Background: a robot arm must be locked level for transport and whenever its motor is off, and the same lock gives the encoder's zero. A removable pin does this by hand, without tools. 120 are needed a year.

Measured inward from the outer face of the housing's front plate:
- 0 to 20 mm: the plate, with a 10 mm bore whose mouth is chamfered to 11 mm.
- 29 to 40 mm: a disc on the arm, with a slot 10 mm wide.
- Behind the disc there is room for a finger.
- Outside, a round flange of 145 mm diameter lies on the plate, with its axis 83.8 mm from the pin's.

The disc pushes sideways on the pin with up to 1.5 kN. Total play in bore and slot should stay near 0.02 mm each. The hall is dry.

The pin is loaded as a short cantilever. From the plate's inner face to the middle of the disc is 14.5 mm, so 1.5 kN gives 22 Nm, or about 220 MPa in a 10 mm shank. That calls for alloy steel, so it is turned from 42CrMo4.

The shank is ground to 9.98 mm, which leaves the 0.02 mm of play. Only the head is zinc-plated, since a coating on the shank would use up that play.

At 45 mm long, the tip stands 5 mm out behind the disc, where a finger can push the pin back. A 1 mm chamfer on the tip finds the slot.

The head is 12 mm across and 2 mm thick. It is just larger than the bore's chamfered mouth, so it stops the pin, and it stays more than 5 mm clear of the flange.

The head stops the pin only from going inward. Without a stop the other way, shaking in transport can walk it out by the 16 mm that frees the disc, and the arm is then loose. So the shank has a 2 mm cross hole, centred 2.5 mm from the tip, for a spring clip behind the disc that is put in and pulled out by hand. The hole's edge stays 1.5 mm clear of the disc. Its mouths are deburred, since a burr would jam in the 0.02 mm of play.

CAD program (OpenSCAD, mm):

```openscad
// Zeroing pin.

$fn = 96;

LEAD = 0.5;  // lead-in chamfers
ZERO_D = 10;
ZERO_HEAD_D = 12;
ZERO_HEAD_T = 2;
ZERO_L = 45;  // its tip stands out behind the disc, where a finger pushes it
ZERO_PLAY = 0.02;
ZERO_CLIP_D = 2;  // the spring clip's cross hole
ZERO_CLIP_AT = 2.5;  // and its distance from the tip

shank = ZERO_D - ZERO_PLAY;

difference() {
    rotate_extrude()
        polygon([
            [0, -ZERO_L],
            [shank / 2 - 2 * LEAD, -ZERO_L],
            [shank / 2, -ZERO_L + 2 * LEAD],
            [shank / 2, 0],
            [ZERO_HEAD_D / 2, 0],
            [ZERO_HEAD_D / 2, ZERO_HEAD_T - LEAD],
            [ZERO_HEAD_D / 2 - LEAD, ZERO_HEAD_T],
            [0, ZERO_HEAD_T]
        ]);

    translate([0, 0, ZERO_CLIP_AT - ZERO_L])
        rotate([90, 0, 0])
            cylinder(d = ZERO_CLIP_D, h = 2 * ZERO_D, center = true);
}
```
